Between a robot arm's base and the beam that carries it, a plate has to pass the load from one screw pattern to another. Positions are from the arm's first axis.

- Beam: end face 100 mm square, four M10 threads, 28 mm deep, on a 50 mm square.
- Arm base: 140 mm across, with a spigot of 99.92 mm, 3 mm high. It has six clearance holes for M8 x 30 screws on a 116 mm circle, the first at 30 deg, with 17 mm under the heads. A 6 mm dowel hole, 7 mm deep, lies on the same circle at 180 deg.
- The base covers the beam screws, so their heads may not stand above its seat.
- The arm comes off and must go back in the same position.
- Load: about 70 N m of bending, 82 N m of twist in peaks.
- Room: 180 mm across, 25 mm thick.
- 200 a year, used indoors.

The M8 circle lies partly outside the 100 mm beam, so the base can't be screwed to the beam directly. A round plate, 164 mm across and 20 mm thick, bridges the two patterns. It is turned from 6061 and anodised clear.

A recess of 100 mm, 4 mm deep, takes the base's 3 mm spigot and leaves 1 mm below it. The four M10 screws go in first, countersunk in the recess floor, so their heads lie under the base. The floor is 16 mm thick there, and an M10 x 35 reaches about 19 mm into the beam.

The six M8 holes are tapped through the full 20 mm outside the recess. With 17 mm taken up in the base, an M8 x 30 has 13 mm of thread. The spigot centres the arm, and one 6 mm dowel, pressed 10 mm deep and standing 6 mm out, fixes its angle. A 30 mm hole goes through the middle.

CAD program (CadQuery, mm):

```python
"""Shoulder flange."""

import math
import cadquery as cq

SLOT_PITCH = 50
FLANGE_D, FLANGE_THICK = 164, 20
BASE_PCD = 116
BASE_SCREWS = 6
BASE_SPIGOT = 100
BASE_DOWEL = 6
BASE_DOWEL_LONG = 16
BASE_DOWEL_PROUD = 6
PRESS = 0.01
CLEAR = {2: 2.4, 2.5: 2.9, 3: 3.4, 4: 4.5, 6: 6.6, 8: 9, 10: 11}


def reamed(d, depth):
    """A blind pin hole, with the drill 1.5 deeper."""
    core, floor = round(d - 0.2, 1) / 2, -depth - 1.5
    tip = floor - core * math.tan(math.radians(20))
    return (
        cq.Workplane("XZ")
        .polyline([(0, 1), (0, tip), (core, floor), (core, -depth), (d / 2, -depth), (d / 2, 1)])
        .close()
        .revolve(360, (0, 0, 0), (0, 1, 0))
    )


FLANGE_RECESS = 4
FLANGE_BORE = 30
M10_MOUTH = 23
FLANGE_SEAT = FLANGE_THICK - FLANGE_RECESS

flange = (
    cq.Workplane("XY")
    .circle(FLANGE_D / 2)
    .extrude(FLANGE_THICK)
    .edges("%CIRCLE")
    .chamfer(0.8)
    .copyWorkplane(cq.Workplane("XY", origin=(0, 0, FLANGE_THICK)))
    .circle(BASE_SPIGOT / 2)
    .cutBlind(-FLANGE_RECESS)
    .faces(">Z")
    .edges(cq.selectors.RadiusNthSelector(0))
    .chamfer(0.5)
)

flange = (
    flange.copyWorkplane(cq.Workplane("XY", origin=(0, 0, FLANGE_THICK)))
    .hole(FLANGE_BORE)
    .copyWorkplane(cq.Workplane("XY", origin=(0, 0, FLANGE_SEAT)))
    .rarray(SLOT_PITCH, SLOT_PITCH, 2, 2)
    .cskHole(CLEAR[10], M10_MOUTH, 90)
    .copyWorkplane(cq.Workplane("XY", origin=(0, 0, FLANGE_THICK)))
    .polarArray(BASE_PCD / 2, 30, 360, BASE_SCREWS)
    .hole(8)
)

pin_hole = reamed(BASE_DOWEL - PRESS, BASE_DOWEL_LONG - BASE_DOWEL_PROUD)
result = flange.cut(pin_hole.translate((-BASE_PCD / 2, 0, FLANGE_THICK)))
```
